The frame holds the stator of a closed 3 kW motor and sheds its heat, about 0.7 kW at 40 °C, into air that a fan blows forward along the outside. Measured from its front joint face, the stator core (150.2 mm across) lies from 4 to 124 mm, and the end shields' faces are 168 mm apart. The front shield centres by a 150.96 mm spigot 3.5 mm long, the rear one by 149.96 mm and 4 mm. Each is held by four M6 screws on a radius of 85 mm, at 45° to the vertical. On one side an 80 mm square terminal box, centred at 101 mm, has its base 88.6 mm from the axis, on a 1.6 mm gasket. It has M5 screws on 54 x 48 mm and a lead opening of 11 x 32 mm, 30.5 mm rearward. Its M20 cable gland points rearward, 19 mm above the base. An M8 eye bolt sits on top at 84 mm. Yearly need: 3,000.

Heat and thin fins point to die-cast aluminium, A380. The barrel has a 4.5 mm wall around a 150 mm bore and is shrunk hot onto the core. The 0.2 mm of grip stretches it by 0.13 %, at most about 95 MPa, which the alloy bears.

Fins reach a radius of 94 mm. Each quarter has seven parallel ones at a pitch of 14.5 mm, tapered toward the tip, so that they draw with their own part of the die. They are left out around the terminal pad and the eye bolt.

The front recess, 151 mm across and 4 mm deep, is turned after the core is in, because the core stretches the barrel. At the rear the bore itself centres the shield.

Four drafted ears at each end take the M6 threads. The box's M5 bosses stand 1.6 mm above the pad: they stop the gasket's squeeze and carry the earth from metal to metal.

The part in CadQuery (millimetres):

```python
"""Motor frame. z runs rearward along the motor's axis, with the front joint face at z = 72; +y is up, and the terminal box is on the -x side."""

import cadquery as cq

M5_BLIND = (5, 0.8, 10.5, 12)
RUBBER = 1.6
DRAFT = 1
COLLAR_R = 83
FRAME_START, FRAME_END, BARREL_R, FIN_ROOT, FIN_R, FIN_PITCH, FIN_COUNT = 72, 240, 79.5, 60, 94, 14.5, 7
EAR_CIRCLE = 85
EAR_R = 6
EAR_L = 14
EAR_DRAFT = 1.5
EYE_AT, EYE_SEAT, BOX_AT, PAD_TOP, LEAD_IN = 156, 89, 173, 87, 1.5
STATOR_D = 150
FRONT_REGISTER = (151, 4)
BOX = 80
BOX_CORNER = 7
BOX_SCREW = (27, 24)
BOX_STOP = 10
WINDOW = (11, 32)
WINDOW_AT = 30.5
PAD_HIGH = 25


def turned(profile):
    """A body of revolution about z from (radius, height) corners."""
    return cq.Workplane("XZ").polyline(profile).close().revolve(360, (0, 0, 0), (0, 1, 0))


def drafted(plane, length, width, radius, height, taper=DRAFT, at=0):
    """A rounded outline, drawn up with draft."""
    outline = cq.Sketch().push([(at, 0)]).rect(length, width).reset().vertices().fillet(radius)
    return plane.placeSketch(outline).extrude(height, taper=taper)


def pad_plane(offset=0):
    """The terminal box's seat, or this far above it: z points outward, x along the axis."""
    return cq.Workplane(cq.Plane((-PAD_TOP - offset, 0, BOX_AT), (0, 0, 1), (-1, 0, 0)))


def eye_plane(r):
    """The lifting eye's place at this radius: z points outward, x along the axis."""
    return cq.Workplane(cq.Plane((0, r, EYE_AT), (0, 0, 1), (0, 1, 0)))


def tapped(d, pitch, thread, depth):
    """A blind thread, plain at its major diameter, and the core hole under it."""
    core = (d - pitch) / 2
    return turned([(0, 0), (d / 2, 0), (d / 2, -thread), (core, -thread), (core, -depth), (0, -depth - 0.6 * core)])


PAD_BOSSES = [(u, v) for u in (-BOX_SCREW[0], BOX_SCREW[0]) for v in (-BOX_SCREW[1], BOX_SCREW[1])]


def fin(offset):
    """One tapered cooling fin, this far beside the middle plane."""
    crest = [(BARREL_R - 1, FRAME_START + 2), (FIN_R - 4, FRAME_START + 12), (FIN_R, FRAME_START + 28), (FIN_R, FRAME_END - 14), (FIN_R - 6, FRAME_END - 2)]
    blade = (
        cq.Workplane("XZ", origin=(0, offset, 0))
        .polyline([(FIN_ROOT, FRAME_START + 2), *[((r**2 - offset**2) ** 0.5, z) for r, z in crest], (FIN_ROOT, FRAME_END - 1)])
        .close()
        .extrude(FIN_PITCH / 2, both=True)
    )
    section = (
        cq.Workplane("XY")
        .polyline([(FIN_ROOT, offset - 2.3), (FIN_R + 1, offset - 1.2), (FIN_R + 1, offset + 1.2), (FIN_ROOT, offset + 2.3)])
        .close()
        .extrude(FRAME_END)
    )
    return blade.intersect(section)


def frame_casting():
    """The finned barrel, solid. Each quarter's fins are parallel and draw with their part of the die."""
    fins = fin(-(FIN_COUNT // 2) * FIN_PITCH)
    for k in range(1, FIN_COUNT):
        fins = fins.union(fin((k - FIN_COUNT // 2) * FIN_PITCH))
    fins = fins.union(fins.rotate((0, 0, 0), (0, 0, 1), 180))
    fins = fins.union(fins.rotate((0, 0, 0), (0, 0, 1), 90))
    # room for the terminal box and its gland
    fins = (
        fins.cut(drafted(pad_plane(-PAD_HIGH - 3), BOX + 6, BOX + 20, 3, 40, -DRAFT))
        .cut(drafted(pad_plane(-PAD_HIGH - 3), BOX, 44, 3, 40, -DRAFT, at=BOX / 2))
        .cut(drafted(eye_plane(BARREL_R - 2), 36, 10, 2, 20, -5))
    )

    # the lugs that the motor's joints are screwed by
    ears = (
        cq.Workplane("XY", origin=(0, 0, FRAME_START))
        .polarArray(EAR_CIRCLE - 1.75, 45, 360, 4)
        .slot2D(3.5 + 2 * EAR_R, 2 * EAR_R)
        .extrude(EAR_L + 4, taper=EAR_DRAFT)
        .mirror("XY", (0, 0, (FRAME_START + FRAME_END) / 2), union=True)
        .cut(turned([(0, FRAME_START + EAR_L + 8), (FIN_R, FRAME_START + EAR_L - 1), (FIN_R, FRAME_END - EAR_L + 1), (0, FRAME_END - EAR_L - 8)]))
    )

    inward = cq.Plane((-PAD_TOP, 0, BOX_AT), (0, 0, 1), (1, 0, 0))
    pad = drafted(cq.Workplane(inward), BOX, BOX, BOX_CORNER, PAD_HIGH, -DRAFT).cut(
        drafted(cq.Workplane(inward), BOX - 7, BOX - 7, 4, PAD_HIGH + 1, 2)
    )

    boss = cq.Solid.makeCone(BOX_STOP / 2 + 0.8, BOX_STOP / 2, PAD_HIGH)
    bosses = pad_plane(RUBBER - PAD_HIGH).pushPoints(PAD_BOSSES).eachpoint(lambda loc: boss.moved(loc), True)
    eye = cq.Solid.makeCone(10.5, 10, 13, cq.Vector(0, EYE_SEAT - 13, EYE_AT), cq.Vector(0, 1, 0))
    lead_window = drafted(pad_plane(-18), *WINDOW, 4, 19, -2, at=WINDOW_AT)

    return (
        turned([(0, FRAME_START), (COLLAR_R - 1, FRAME_START), (COLLAR_R - 1, FRAME_START + 4), (BARREL_R, FRAME_START + 7), (BARREL_R, FRAME_END), (0, FRAME_END)])
        .union(fins)
        .union(ears)
        .union(pad)
        .union(bosses)
        .union(eye)
        .cut(lead_window)
    )


frame = frame_casting().cut(
    turned([(0, 0), (STATOR_D / 2, 0), (STATOR_D / 2, FRAME_END - LEAD_IN), (STATOR_D / 2 + LEAD_IN / 3, FRAME_END), (0, FRAME_END)])
)
# turned last, when the core has stretched the barrel
frame = frame.cut(cq.Workplane("XY", origin=(0, 0, FRAME_START)).circle(FRONT_REGISTER[0] / 2).extrude(FRONT_REGISTER[1]))
for start in (FRAME_START, FRAME_END - EAR_L - 2):
    frame = frame.cut(
        cq.Workplane("XY", origin=(0, 0, start)).polarArray(EAR_CIRCLE, 45, 360, 4).circle(3).extrude(EAR_L + 2)
    )
frame = frame.cut(eye_plane(EYE_SEAT - 20).circle(4).extrude(20))
thread = tapped(*M5_BLIND).val()
frame = frame.cut(pad_plane(RUBBER).pushPoints(PAD_BOSSES).eachpoint(lambda loc: thread.moved(loc), True))

result = frame
```
